The smallest gear in a steering servo sits on the motor shaft and drives the first reduction. The yearly number is 3,000.

- Shaft: 1.495 mm across, with a flat 0.55 mm from the axis over its last 2 mm.
- Driven wheel: 19 teeth, module 0.3, 20° pressure angle, no profile shift, 1.6 mm wide, level with the shaft's end. Axes are 4.46 mm apart.
- Reduction wanted: 1.9 to 1.
- Up to 27 mN m in short bursts, both ways, and up to 26,500 rpm, in grease.
- The motor is fitted with this gear already on it, through a 4.2 mm hole in the housing.
- The shaft runs in miniature bearings that must not take a pressing force.

Ten teeth against 19 give the 1.9 to 1. A profile shift of 0.4 module matches the 4.46 mm centre distance and nearly removes the undercut of so small a gear. It also lifts the root to 2.49 mm, which leaves 0.49 mm of steel over the hole. The tips are shortened by 0.1 module to 3.78 mm, and pass the 4.2 mm hole with 0.21 mm to spare all round.

At full torque the tooth carries 27 / 1.5 = 18 N. 42CrMo4 bar that comes hardened and tempered is enough for that, and needs no heat treatment afterwards to distort the hole.

The hole is broached to a D that fits the shaft's flat, with 0.01 mm a side for adhesive. The flat takes the torque, and bonding spares the bearings a press. A small countersink leads the shaft in. The gear is 2 mm long, the length of the flat, so it covers the whole wheel.

The part in CadQuery (millimetres):

```python
"""Motor pinion."""

from math import acos, cos, degrees, pi, radians, sin, sqrt, tan
import cadquery as cq

EDGE = 0.15


class Teeth:
    """Involute spur teeth. shift and topping are in modules, backlash in millimetres off the tooth."""

    def __init__(self, module, count, shift, topping=0, backlash=0.01):
        self.module = module
        self.count = count
        self.shift = shift
        self.topping = topping
        self.backlash = backlash

    @property
    def pitch_d(self):
        return self.module * self.count

    @property
    def tip_d(self):
        return self.module * (self.count + 2 + 2 * self.shift - 2 * self.topping)

    @property
    def root_d(self):
        return self.module * (self.count - 2.5 + 2 * self.shift)


PRESSURE_ANGLE = 20
MOTOR_PINION = Teeth(0.3, 10, 0.4, 0.1)


def polar(centre, radius, angle):
    return centre[0] + radius * cos(radians(angle)), centre[1] + radius * sin(radians(angle))


RING_GRIP = 0.005
SHAFT_D, SHAFT_FLAT, MOTOR_PINION_H, BOND_GAP = 1.5, 0.55, 2, 0.02  # the pinion is bonded on the flat, down to the flat's end
MOTOR_JOURNAL_D = SHAFT_D - RING_GRIP


def flank(teeth):
    """Radius and half angle of a tooth at its root, and at the foot, middle and tip of its involute."""
    alpha = radians(PRESSURE_ANGLE)
    base = teeth.pitch_d / 2 * cos(alpha)
    thick = teeth.module * (pi / 2 + 2 * teeth.shift * tan(alpha)) - teeth.backlash
    half = lambda r: degrees(thick / teeth.pitch_d + tan(alpha) - alpha - tan(acos(base / r)) + acos(base / r))
    root, tip = teeth.root_d / 2, teeth.tip_d / 2
    foot = max(base, root)
    return [(root, half(foot))] + [(r, half(r)) for r in (foot, (foot + tip) / 2, tip)]


def gear_outline(teeth):
    """The toothed outline, with a tooth on +X."""
    root, foot, middle, tip = flank(teeth)
    pitch = 360 / teeth.count

    def at(point, side, turn):
        return polar((0, 0), point[0], turn * pitch + side * point[1])

    outline = cq.Workplane("XY").moveTo(*at(root, -1, 0))
    for k in range(teeth.count):
        if foot[0] > root[0]:
            outline = outline.lineTo(*at(foot, -1, k))
        outline = (
            outline
            .threePointArc(at(middle, -1, k), at(tip, -1, k))
            .threePointArc(at(tip, 0, k), at(tip, 1, k))
            .threePointArc(at(middle, 1, k), at(foot, 1, k))
        )
        if foot[0] > root[0]:
            outline = outline.lineTo(*at(root, 1, k))
        outline = outline.threePointArc(at(root, 0, k + 0.5), at(root, -1, k + 1))
    return outline.close()


def flatted_outline(d, flat):
    """A circle with one flat, on +Y."""
    x = sqrt((d / 2) ** 2 - flat ** 2)
    return cq.Workplane("XY").moveTo(-x, flat).threePointArc((0, -d / 2), (x, flat)).close()


pinion_hole = flatted_outline(MOTOR_JOURNAL_D + BOND_GAP, SHAFT_FLAT + BOND_GAP / 2).extrude(MOTOR_PINION_H)

lead_in = (
    cq.Workplane("XZ")
    .polyline([(0, 0), (SHAFT_D / 2 + EDGE, 0), (0, SHAFT_D / 2 + EDGE)])
    .close()
    .revolve(360, (0, 0), (0, 1))
)

pinion = gear_outline(MOTOR_PINION).extrude(MOTOR_PINION_H).cut(pinion_hole).cut(lead_in)

result = pinion
```
